On the left thigh of a child's exoskeleton this part ties the thigh cuff to the drive and holds the thumb screw that sets the leg's length; 30 a year. Positions are millimetres behind and above the knee axis. It sits on the leg-side ends of three M4 posts at (−39, 97), (30, 92) and (32.5, 34), and the cuff is screwed to its leg side with M4 at (0, 38) and (0, 68), bringing 340 N forward or back. It must pass a 13 mm cable bush at (27, 77), a driver at (−40, 25), (20, 97) and (−30, 93), and 10 mm rivet caps at (−17, 54.5) and (−17, 67.5). A threaded bar stands in front, its front face 61 mm ahead of the axis and its middle 5 mm outboard of the post ends; the M4 thumb screw enters it 90 mm up. The child's calf slides past as the knee bends, on a 2 mm foam pad of 41 mm radius that is glued to the leg side about the knee axis; a notch in the pad, 22 mm wide and open upward from 30 mm above the axis, clears the cuff.

One sheet can do both jobs if its front edge is folded across the threaded bar. I use 2 mm 5052, laser-cut with all its holes and bent twice, by about 30° and 120°. 5052 takes the sharper bend without cracking.

The web lies flat on the posts, so the cuff's 340 N acts in its own plane, where sheet is stiff. At the front it first leans toward the leg and then turns outward into a 24 mm flange. The flange has nine 4.5 mm holes at a pitch of 10 mm; the thumb screw uses the top one.

At the knee a square lower edge would catch the calf, so the web ends in a disc of 40 mm radius about the knee axis. The foam pad covers the disc except at the cuff's notch and reaches 1 mm past its cut edge, which would scrape the skin if left bare. The cuff's two holes are 5.4 mm for clinch nuts, since 2 mm is too thin for a useful M4 thread.

The part in build123d (millimetres):

```python
"""Thigh rail left.

x runs outward from the wearer's middle, with the post ends at 116; y runs backward and z up from the knee axis.
"""

import math
from functools import cache
from build123d import *

INDEX = 10  # pitch of every row of setting holes
CLEAR = {3: 3.4, 4: 4.5, 5: 5.5}
SHELL_X = (131, 194)
SHELL_POSTS, STANDOFFS, STOP_POST = [(-40, 25), (20, 97), (-30, 93)], [(-39, 97), (30, 92)], (32.5, 34)
RAIL_EDGE, RAIL_Y, RAIL_T, RAIL_Z = 107, -63, 2, (-3, 105.5)
RAIL_X, RAIL_KINK, RAIL_R = 114, -48, 40  # its web stands back from the leg and ends in a disc about the knee axis, which carries the foam pad that the calf slides on
RAIL_HOLE_X, RAIL_FIRST, RAIL_HOLES = 121, 10, 9
RIVET_Y = -17
THIGH_CUFF_SCREWS = (38, 68)
THIGH_STRAP_Z = 61
RIVET_CAP = 10
RIVET_PITCH = 13
GROMMET_D = 13
THIGH_GROMMET = (27, 77)
CUT = Mode.SUBTRACT


def polar(radius, angle, centre=(0, 0)):
    return centre[0] + radius * math.cos(math.radians(angle)), centre[1] + radius * math.sin(math.radians(angle))


def ring(diameter, count, start=0, centre=(0, 0)):
    return [polar(diameter / 2, start + 360 * k / count, centre) for k in range(count)]


def rivet_pair(y=0, z=0):
    return ring(RIVET_PITCH, 2, 90, (y, z))


MIDDLE = [(0, 0)]


def rounding(before, corner, after):
    """Start, middle and end of the arc at a corner (x, y, radius)."""
    here = Vector(*corner[:2])
    if len(corner) < 3:
        return here, here, here
    back, on = (Vector(*before[:2]) - here).normalized(), (Vector(*after[:2]) - here).normalized()
    half = math.acos(back.dot(on)) / 2
    reach = corner[2] / math.tan(half)
    return here + back * reach, here + (back + on).normalized() * (corner[2] / math.sin(half) - corner[2]), here + on * reach


def outline(*points):
    """A sketch through corners (x, y) or (x, y, radius)."""
    arcs = [rounding(points[k - 1], point, points[(k + 1) % len(points)]) for k, point in enumerate(points)]
    with BuildSketch() as sketch:
        with BuildLine():
            for k, (start, middle, end) in enumerate(arcs):
                if (arcs[k - 1][2] - start).length > 1e-6:
                    Line(arcs[k - 1][2], start)
                if (end - start).length > 1e-6:
                    ThreePointArc(start, middle, end)
        make_face()
    return sketch.sketch


def oblong(x0, x1, y0, y1, radius=0):
    return outline(*[(x, y, radius)[: 3 if radius else 2] for x, y in ((x0, y0), (x1, y0), (x1, y1), (x0, y1))])


def discs(points, diameter):
    with BuildSketch() as sketch:
        with Locations(*points):
            Circle(diameter / 2)
    return sketch.sketch


def ribbon(path, thickness):
    """The section of a bent sheet or strap about its middle line of corners (x, y, radius)."""
    points = [Vector(*point[:2]) for point in path]
    ways = [(b - a).normalized() for a, b in zip(points, points[1:])]
    sides = {1: [], -1: []}
    for point, corner, before, after in zip(points, path, ways[:1] + ways, ways + ways[-1:]):
        out = Vector(-before.Y - after.Y, before.X + after.X) / (1 + before.dot(after))
        for side, edge in sides.items():
            at = point + out * (side * thickness / 2)
            edge.append((at.X, at.Y, *[r - side * math.copysign(thickness / 2, before.cross(after).Z) for r in corner[2:]]))
    return outline(*sides[-1], *reversed(sides[1]))


def pad(sketch, start, end, plane=Plane.XY, mode=Mode.ADD):
    extrude(plane.offset(start) * sketch, end - start, dir=plane.z_dir, mode=mode)


def pocket(sketch, start, end, plane=Plane.XY):
    pad(sketch, start, end, plane, CUT)


def drilled(points, diameter, start, end, plane=Plane.XY):
    pocket(discs(points, diameter), start, end, plane)


RAIL_PATH = [(RAIL_X + RAIL_T / 2, RAIL_R), (RAIL_X + RAIL_T / 2, RAIL_KINK, 3), (RAIL_EDGE, RAIL_Y + RAIL_T / 2, 3), (SHELL_X[0], RAIL_Y + RAIL_T / 2)]


@cache
def make_thigh_rail_left():
    side = RAIL_X, RAIL_X + RAIL_T, Plane.YZ
    with BuildPart() as part:
        pad(ribbon(RAIL_PATH, RAIL_T), *RAIL_Z)
        pocket(oblong(0, RAIL_R, RAIL_Z[0], 0), *side)
        pad(discs(MIDDLE, 2 * RAIL_R), *side)
        drilled([(RAIL_HOLE_X, RAIL_FIRST + k * INDEX) for k in range(RAIL_HOLES)], CLEAR[4], -RAIL_Y - RAIL_T, -RAIL_Y, Plane.XZ)
        drilled([*STANDOFFS, STOP_POST], CLEAR[4], *side)
        drilled([(0, z) for z in THIGH_CUFF_SCREWS], 5.4, *side)  # clinch nuts M4
        drilled(rivet_pair(RIVET_Y, THIGH_STRAP_Z), RIVET_CAP + 0.5, *side)
        drilled([THIGH_GROMMET], GROMMET_D, *side)
        drilled(SHELL_POSTS, 7, *side)  # a driver reaches the shell's screws through these
    return part.part


result = make_thigh_rail_left()
```
